A stapler's blade, 5.7 x 1.3 mm, drives up to 750 staples a minute down a channel 5.9 mm wide and 1.5 mm deep, cut in the rear half of the nose; this part closes the channel's open side and comes off whenever a staple jams. From the nose tip on the blade's axis (x rearward, y across, z up), the rear half's face lies at x −0.75, is 26 mm wide and ends at z 65 under a base plate; it offers 3 mm dowels at (y, z) (±9, 61.8) that stand out 2.15 mm, M4 screw positions at (±8.2, 55.3) and M3 at (±9, 28.8). The base plate's own M4 screws have their heads, 7 mm wide and 4 mm tall, on its underside at (x, y) (−12, ±14). The tip must enter a groove 10 mm wide and 8 mm deep, the blade has to find its way in from above at assembly, and the yearly need is 200.

Steel staples rub on this face up to 750 times a minute, while its screw seats are thin and see shocks. 16MnCr5 suits both: milled soft, case-hardened along the blade's way, and tough elsewhere. The inner face is then ground flat, since it is one wall of the channel.

The plate is 4.95 mm thick and thins to 2.85 mm at the tip, which is 8.6 mm wide for the groove. Scallops on both sides leave a rib down the middle in front of the blade, and flat seats 2.25 mm thick for the M3 heads. The M4 heads sink 3 mm into 8 mm counterbores. These keep only 0.8 mm of wall to the plate's edge, so their floors have a 0.5 mm radius against cracks in the quench.

Its share of a 7.2 mm funnel at the top leads the blade in. The dowel holes slip over their pins, so the plate comes off by hand: 2.5 mm forwards, which clears the pins, and then down, since the base plate's screw heads stand 2.9 mm in front of its upper corners.

The part in build123d (millimetres):

```python
"""Front nose plate."""

import math
from typing import NamedTuple
from build123d import *

X, Y, Z = Vector(1, 0, 0), Vector(0, 1, 0), Vector(0, 0, 1)
STANDING = (Align.CENTER, Align.CENTER, Align.MIN)
SIDES = (-1, 1)
CUT = Mode.SUBTRACT
CLEARANCE = {2: 2.4, 2.5: 2.9, 3: 3.4, 4: 4.5, 6: 6.6}
DRILL_POINT = 118
LEAD = 0.4  # chamfer of the dowel holes at the front face; the pins enter from the inner face, with chamfers of their own
EASY = 0.03
CHANNEL_X0 = -0.75
FUNNEL_D = 7.2
BASE_Z = 65
NOSE_Y = 13
NOSE_FRONT = -5.7
NOSE_STEP = 49
TIP_Y = 4.3
TIP_FRONT = -3.6
TIP_Z = 13
NOSE_FLANGE, NOSE_SEAT, NOSE_WAIST, NOSE_RIB, NOSE_SHOULDER, SCALLOP_Z = -3, 3, 12.2, 5.7, 25, 32.5
NOSE_SCREW_Y, NOSE_DOWEL_Z, NOSE_UPPER_Z, NOSE_LOWER_Z = 9, 61.8, 55.3, 28.8
NOSE_SEAT_D, NOSE_SEAT_WALL = 8, 0.8  # counterbores of the upper screws, DIN 974-1 for M4
NOSE_ROOT = 0.5  # radius at the foot of counterbores and scallops, against cracks in the quench
NOSE_UPPER_Y = NOSE_Y - NOSE_SEAT_WALL - NOSE_SEAT_D / 2  # a little inside the other holes, so that the counterbores keep their wall
PIN_D = 3


class Holes(NamedTuple):
    """A group of like holes: `spots` are their mouths, `way` leads into the piece, `deep` is the depth at full size."""
    kind: str  # drill, flat, ream, bore, tap or sink
    d: float
    spots: list
    way: Vector
    deep: float
    through: bool = False
    pitch: float = 0
    core: float = 0  # depth of the smaller drilled hole, if it goes further
    lead: float = 0

    @property
    def drill(self):
        return round(round((self.d - self.pitch) / 0.05) * 0.05, 2) if self.kind == "tap" else round(self.d - 0.2, 1) if self.kind == "ream" else self.d


def pierced(d, spots, way, deep):
    return Holes("drill", d, spots, way, deep, through=True)


def reamed(d, spots, way, deep, through=True):
    return Holes("ream", d, spots, way, deep, through, core=0 if through else deep + 0.6, lead=LEAD)


def point_length(d):
    return d / 2 / math.tan(math.radians(DRILL_POINT / 2))


def add_holes(table):
    for h in table:
        with Locations(*[Plane(spot, z_dir=h.way).location for spot in h.spots]):
            if h.kind == "sink":
                Cone(h.d / 2, 0, h.deep, align=STANDING, mode=CUT)
                continue
            Cylinder(h.d / 2, h.deep, align=STANDING, mode=CUT)
            if h.lead:
                Cone(h.d / 2 + h.lead, h.d / 2 - h.lead, 2 * h.lead, align=STANDING, mode=CUT)
            if h.core:
                Cylinder(h.drill / 2, h.core, align=STANDING, mode=CUT)
            if not h.through and h.kind in ("drill", "ream", "tap"):
                with Locations((0, 0, h.core or h.deep)):
                    Cone(h.drill / 2, 0, point_length(h.drill), align=STANDING, mode=CUT)


def nose_pair(x, z, y=NOSE_SCREW_Y):
    return [(x, s * y, z) for s in SIDES]


def upper_nose_pair(x):
    return nose_pair(x, NOSE_UPPER_Z, NOSE_UPPER_Y)


def across(x):
    return Plane.YZ.offset(x)


def side(y):
    return Plane.XZ.offset(-y)


def profile(plane, *corners):
    """A sketch through corners (u, v) or (u, v, radius)."""
    with BuildSketch(plane) as sketch:
        Polygon(*[c[:2] for c in corners], align=None)
        for c in corners:
            if len(c) > 2 and c[2]:
                fillet(sketch.vertices().sort_by_distance((*c[:2], 0))[0], c[2])
    return sketch.sketch


def both_sides(*corners):
    """The corners of one half, and those of its mirror image."""
    return [*corners, *[(-c[0], *c[1:]) for c in reversed(corners)]]


def nose_holes(x, t):
    return [pierced(CLEARANCE[4], upper_nose_pair(x), X, t), pierced(CLEARANCE[3], nose_pair(x, NOSE_LOWER_Z), X, t), reamed(PIN_D + EASY, nose_pair(x, NOSE_DOWEL_Z), X, t)]


FRONT_NOSE_HOLES = nose_holes(NOSE_FRONT, CHANNEL_X0 - NOSE_FRONT)
FUNNEL = Holes("sink", FUNNEL_D, [(0, 0, BASE_Z)], -Z, FUNNEL_D / 2)
NOSE_KNEE = (NOSE_FRONT + 0.3, 27)  # where the front plate starts to thin

with BuildPart() as scallops:  # they leave a rib down the middle, and seats for the lower screws
    corners = (NOSE_Y + 2, SCALLOP_Z), (NOSE_RIB, SCALLOP_Z, 3.2), (NOSE_RIB, NOSE_SHOULDER, 10), (TIP_Y - 0.5, TIP_Z - 2, 20), (TIP_Y - 0.5, -1), (NOSE_Y + 2, -1)
    extrude(profile(across(NOSE_FRONT), *corners), NOSE_FLANGE - NOSE_FRONT, X)
    fillet(scallops.edges().group_by(Axis.X)[-1], NOSE_ROOT)
    mirror(about=Plane.XZ)
with BuildPart() as counterbores:
    with Locations(*[Plane(spot, z_dir=X) for spot in upper_nose_pair(NOSE_FRONT)]):
        Cylinder(NOSE_SEAT_D / 2, NOSE_SEAT, align=STANDING)
    fillet(counterbores.edges().group_by(Axis.X)[-1], NOSE_ROOT)
with BuildPart() as plate:
    outline = both_sides((NOSE_Y, BASE_Z), (NOSE_Y, NOSE_STEP), (NOSE_WAIST, NOSE_STEP), (NOSE_WAIST, NOSE_SHOULDER, 3), (TIP_Y, TIP_Z + 1, 12), (TIP_Y, 0))
    extrude(profile(across(NOSE_FRONT), *outline), CHANNEL_X0 - NOSE_FRONT, X)
    slope = (NOSE_FRONT, NOSE_STEP), (NOSE_KNEE[0], NOSE_STEP), NOSE_KNEE, (TIP_FRONT, 0), (NOSE_FRONT, 0)
    extrude(profile(side(-NOSE_Y), *slope), 2 * NOSE_Y, Y, mode=CUT)
    add([scallops.part, counterbores.part], mode=CUT)
    add_holes([*FRONT_NOSE_HOLES, FUNNEL])

result = plate.part
```
